Enclose a drive motor to IP65, so that it can be uncovered for repair. Numbers wanted: 400 a year. Measure z from the gearbox face.

The motor stands on a round plate: 108 mm across up to z 5, then 101.9 mm up to z 14.5, then 99.9 mm from z 16.5 to z 26. The last step carries an O-ring at z 21, in a groove 95.8 mm across its root, with a 2.5 mm cord. Three M4 threads enter the 101.9 mm step radially at z 10.5, 120° apart.

The motor's flange is 96 mm across up to z 34. Its body is 76 mm across and ends at z 196. A 12 mm shaft goes on outward through the cover to a handwheel, whose hub begins at z 213. The motor sheds about 40 W at full load. The outside is hosed down; the cover carries only its own weight.

Forty watts have to leave through the wall, so I choose aluminium over plastic: A356, sand cast and turned at the mouth and the shaft end.

The mouth has two bores to match the plate. The outer, 102 mm, holds the three radial screw holes; the inner, 100 mm, seals. The free O-ring measures 100.8 mm, so the screw holes pass over it without touching, and the inner bore then squeezes it by 16%.

Above the mouth the cast room is at least 97 mm wide round the 76 mm motor. Outside, the cover grows from 108 to 115 mm, with side walls of 5.5 mm between the mouth and that step and 5 mm beyond it. The inside ends more than 4 mm beyond the motor.

A 36 mm boss rises to z 211, 2 mm short of the handwheel's hub. It is bored 22 mm for a standard 12 × 22 × 7 shaft seal. The outer end is rounded 18 mm.

CAD program (build123d, mm):

```python
"""Motor cover."""

import math
from build123d import *

EDGE = 0.5
LEAD_IN = 1
CLEARANCE = {3: 3.4, 4: 4.5, 5: 5.5, 6: 6.6, 8: 9, 10: 10.5}
PLATE_D = 108
PLATE_RIM = 5
PLATE_PILOT_D = 100
MOUTH_D, MOUTH_TOP = 102, 15  # the cover's screw holes lie in a wider step, and pass the O-ring untouched
COVER_D, COVER_STEP, COVER_TOP, COVER_ROUND, COVER_WALL, COVER_BOSS_D, COVER_BOSS = 115, 112, 208, 18, 5, 36, 211
COVER_FIELD_D, COVER_FIELD_H = 76, 1.5  # the raised round on the cover's end
COVER_SCREW_Z = 10.5
COVER_SCREWS = 3
COVER_BORED = 38
SEAL = (12, 22, 7)


def contour(corners):
    """A closed outline as (point, middle of the arc that reaches it or None). A corner's third number is a chamfer or, if negative, a radius."""
    out = []
    for before, corner, after in zip(corners[-1:] + corners, corners, corners[1:] + corners[:1]):
        here, size = Vector(corner[:2]), corner[2] if len(corner) > 2 else 0
        if not size:
            out.append((here, None))
            continue
        back, on = (Vector(before[:2]) - here).normalized(), (Vector(after[:2]) - here).normalized()
        half = math.radians(back.get_angle(on)) / 2
        reach = size if size > 0 else -size / math.tan(half)
        middle = None if size > 0 else here + (back + on).normalized() * -size * (1 / math.sin(half) - 1)
        out += [(here + back * reach, None), (here + on * reach, middle)]
    return out


def shape(corners, plane=Plane.XZ):
    """The face inside an outline; on the default plane a corner is (radius, height)."""
    points = contour(corners)
    with BuildSketch(plane) as sketch:
        with BuildLine():
            for (start, _), (end, middle) in zip(points[-1:] + points, points):
                if middle is not None:
                    ThreePointArc(start, middle, end)
                elif (end - start).length > 1e-6:
                    Line(start, end)
        make_face()
    return sketch.sketch


def turn(corners, mode=Mode.ADD, plane=Plane.XY):
    """Revolves an outline about the plane's normal."""
    return revolve(shape(corners, Plane(plane.origin, plane.x_dir, -plane.y_dir)), Axis(plane.origin, plane.z_dir), mode=mode)


def band(inner, outer, low, high, edge=0):
    return [(inner / 2, low, edge * bool(inner)), (outer / 2, low, edge), (outer / 2, high, edge), (inner / 2, high, edge * bool(inner))]


def facing(origin, normal, x=None):
    return Plane(origin=origin, x_dir=x, z_dir=normal)


def polar(radius, angle):
    return radius * math.cos(math.radians(angle)), radius * math.sin(math.radians(angle))


def radial(radius, angle, z):
    """The plane that faces outward at that place on a drum."""
    return facing((*polar(radius, angle), z), (*polar(1, angle), 0), (0, 0, 1))


def sink(plane, points, corners):
    """Cuts a round hollow at each point of a plane that faces out of the metal."""
    with BuildPart() as cutter:
        turn(corners)
    add([plane.location * Pos(*point) * cutter.part for point in points], mode=Mode.SUBTRACT)


def hole(plane, points, diameter, depth, above=1):
    sink(plane, points, band(0, diameter, -depth, above))


COVER_ANGLES = [360 * k / COVER_SCREWS for k in range(COVER_SCREWS)]
COVER_OUTSIDE = [(0, PLATE_RIM), (PLATE_D / 2, PLATE_RIM), (PLATE_D / 2, COVER_STEP - 6, -4), (COVER_D / 2, COVER_STEP, -4), (COVER_D / 2, COVER_TOP - 4, -COVER_ROUND),
                 (COVER_FIELD_D / 2 + 1, COVER_TOP - 0.7 - COVER_FIELD_H), (COVER_FIELD_D / 2, COVER_TOP - 0.7, -1.5), (COVER_BOSS_D / 2 + 1, COVER_TOP, -2), (COVER_BOSS_D / 2, COVER_BOSS), (0, COVER_BOSS)]
COVER_CORE_D = PLATE_PILOT_D - 3
COVER_ROOM = [(0, -1), (COVER_CORE_D / 2, -1), (COVER_CORE_D / 2, COVER_STEP, -4), (COVER_D / 2 - COVER_WALL, COVER_STEP + 6, -4),
              (COVER_D / 2 - COVER_WALL, COVER_TOP - 3 - COVER_WALL, COVER_WALL - COVER_ROUND), (0, COVER_TOP - 1 - COVER_WALL)]
COVER_MOUTH = [(0, PLATE_RIM - 1), (MOUTH_D / 2 + 0.4, PLATE_RIM - 1), (MOUTH_D / 2 + 0.4, PLATE_RIM), (MOUTH_D / 2, PLATE_RIM + 1), (MOUTH_D / 2, MOUTH_TOP), (PLATE_PILOT_D / 2, MOUTH_TOP + 3),
               (PLATE_PILOT_D / 2, COVER_BORED), (COVER_CORE_D / 2 - 1, COVER_BORED + 2.5), (0, COVER_BORED + 2.5)]
SEAL_SEAT = [(0, 0), (SEAL[1] / 2 + EDGE, 0), (SEAL[1] / 2, -LEAD_IN), (SEAL[1] / 2, -SEAL[2] - 0.3), (SEAL[0] / 2 + 2, -SEAL[2] - 0.3), (SEAL[0] / 2 + 2, -SEAL[2] - 6), (0, -SEAL[2] - 6)]

with BuildPart() as cover:
    turn(COVER_OUTSIDE)
    turn(COVER_ROOM, Mode.SUBTRACT)
    turn(COVER_MOUTH, Mode.SUBTRACT)
    sink(Plane.XY.offset(COVER_BOSS), [(0, 0)], SEAL_SEAT)
    for angle in COVER_ANGLES:
        hole(radial(PLATE_D / 2, angle, COVER_SCREW_Z), [(0, 0)], CLEARANCE[4], COVER_WALL + 1)

result = cover.part
```
